This leg carries the nose wheel of a 110 g toy jet and must come off by hand for packing. We need 50,000 a year.

Datum is the mouth of its socket, opening downward. The pocket above is 1.4 mm thick, 9.46 mm wide fore and aft, and 10.1 mm deep, with a spring nib that wants a 1 mm bar to pass behind it at 9.5 mm. For 9 mm below the mouth the leg runs through a collar about 3.7 × 11.4 mm inside; the belly's skin is at 10.3 mm.

The wheel's centre belongs 49.5 mm below the mouth and within 3 mm of the centre line. Its hub is 6.6 mm long with a 1.2 mm bore and needs 0.3 mm of end play; a cap then covers 3.2 mm of axle. Bumps give 2 N, back and up at 45°. The leg should yield backward and recover.

Everything is one length of 1 mm spring wire, bent on a wire former: axle, leg, spring and clip. The 10.1 mm axle takes hub, play and cap.

At the mouth a bump bends the wire with 1.41 × 49.5 = 70 N·mm, or 70 / 0.098 = 710 MPa. Hard 301 wire springs back from that and does not rust on wet grass. One coil of 3 mm radius, lying in the fore-and-aft plane about 20 mm below the mouth, makes the leg softer: it adds roughly 2.5 mm of backward travel at the wheel.

The top is a U, 8 mm wide, with its crossbar 9.5 mm up, where the nib catches it. Its free side is bent open by 8°, and the pocket closes it to the 3° that the model shows, so it presses against the pocket. Bent to only 3°, it would be 9.4 mm wide at the 9.46 mm mouth and sit loose. That side runs down through the collar and ends in a small eye below the skin, where fingers can pinch it.

The model, in FreeCAD:

```python
"""Nose leg."""

import math
import FreeCAD as App
import Part
from FreeCAD import Vector

PANEL_TOP_Z = -1
WIRE_D, WIRE_BEND_R, EYE_R, COIL_R, COIL_PITCH = 1, 2, 1.5, 3, 1.2
CLIP_WIDTH, CLIP_DEPTH, CLIP_PLAY, CLIP_OPEN, CLIP_SPRING = 8, 9.5, 0.3, 3, 5  # its free side sits open by the first angle, and springs on by the second
NOSE_COLLAR = (6.4, 14, 9)
NOSE_SOCKET = (0, 100, PANEL_TOP_Z)
NOSE_AXLE_Z = -50.5
NOSE_LEAN = 4
COIL_Z = -21
WHEEL_WIDTH = 6.6
CAP_DEPTH = 3.2
END_PLAY = 0.3
LEG_Y = (CLIP_WIDTH + CLIP_PLAY) / 2


def sin(degrees):
    return math.sin(math.radians(degrees))


def cos(degrees):
    return math.cos(math.radians(degrees))


def walk(start, heading, toward, moves):
    """The centre line that a wire former's moves give: ("FEED", length), ("TURN", angle), ("BEND", angle, radius, pitch, spring)."""
    at, heading, toward, edges = Vector(*start), Vector(*heading), Vector(*toward), []
    for word, *sizes in moves:
        side = heading.cross(toward)
        if word == "FEED":
            end = at + heading * sizes[0]
            edges.append(Part.LineSegment(at, end).toShape())
            at = end
        elif word == "TURN":
            toward = toward * cos(sizes[0]) + side * sin(sizes[0])
        elif len(sizes) > 2 and sizes[2]:
            _, radius, pitch = sizes
            axis = side * math.copysign(2 * math.pi * radius, pitch) + heading * abs(pitch)
            axis.normalize()
            outward = toward * -1
            coil = Part.makeHelix(abs(pitch), abs(pitch), radius, 0, pitch < 0)
            coil.Placement = App.Placement(at + toward * radius, App.Rotation(outward, axis.cross(outward), axis, "ZXY"))
            edges.extend(coil.Edges)
            at = at + axis * abs(pitch)
        else:
            angle, radius = sizes[:2]
            points = [at + heading * (radius * sin(a)) + toward * (radius * (1 - cos(a))) for a in (0, angle / 2, angle)]
            edges.append(Part.Arc(*points).toShape())
            heading, toward = heading * cos(angle) + toward * sin(angle), toward * cos(angle) - heading * sin(angle)
            at = points[-1]
    return Part.Wire(edges)


def bent_wire(diameter, start, heading, toward, moves):
    path = walk(start, heading, toward, moves)
    profile = Part.Wire([Part.Circle(Vector(*start), Vector(*heading), diameter / 2).toShape()])
    return path.makePipeShell([profile], True, False)


AXLE = WHEEL_WIDTH + END_PLAY + CAP_DEPTH
KINK_R, KINK_RUN, EYE = 20, 2, [("BEND", 180, EYE_R), ("FEED", 0.3), ("BEND", 90, EYE_R)]
NOSE_RUN = (COIL_Z - NOSE_AXLE_Z - KINK_RUN - KINK_R * sin(NOSE_LEAN) - WIRE_BEND_R * (1 + sin(NOSE_LEAN))) / cos(NOSE_LEAN)
NOSE_AXLE_X = WIRE_BEND_R * cos(NOSE_LEAN) - NOSE_RUN * sin(NOSE_LEAN) - KINK_R * (1 - cos(NOSE_LEAN)) - COIL_PITCH


def spring_clip(into, out):
    """A U whose free side is bent open, so that it presses in the socket."""
    return [("FEED", into + CLIP_DEPTH - WIRE_BEND_R), ("BEND", 90, WIRE_BEND_R), ("FEED", CLIP_WIDTH - 2 * WIRE_BEND_R),
            ("BEND", 90 - CLIP_OPEN, WIRE_BEND_R, 0, -CLIP_SPRING), ("FEED", CLIP_DEPTH - WIRE_BEND_R + out)]


def nose_leg_form():
    """From the axle's tip up through one spring coil to the clip and its eye."""
    moves = [("FEED", AXLE), ("BEND", 90 + NOSE_LEAN, WIRE_BEND_R), ("FEED", NOSE_RUN), ("TURN", 180), ("BEND", NOSE_LEAN, KINK_R), ("FEED", KINK_RUN),
             ("TURN", -90), ("BEND", 360, COIL_R, -COIL_PITCH), ("TURN", 180), *spring_clip(NOSE_SOCKET[2] - COIL_Z - 0.1, NOSE_COLLAR[2] + 4), ("TURN", 180), *EYE]
    return WIRE_D, (NOSE_AXLE_X + AXLE, LEG_Y, NOSE_AXLE_Z - NOSE_SOCKET[2]), (-1, 0, 0), (0, 0, 1), moves


def make_nose_leg():
    return bent_wire(*nose_leg_form())


result = make_nose_leg()
Part.show(result)
```
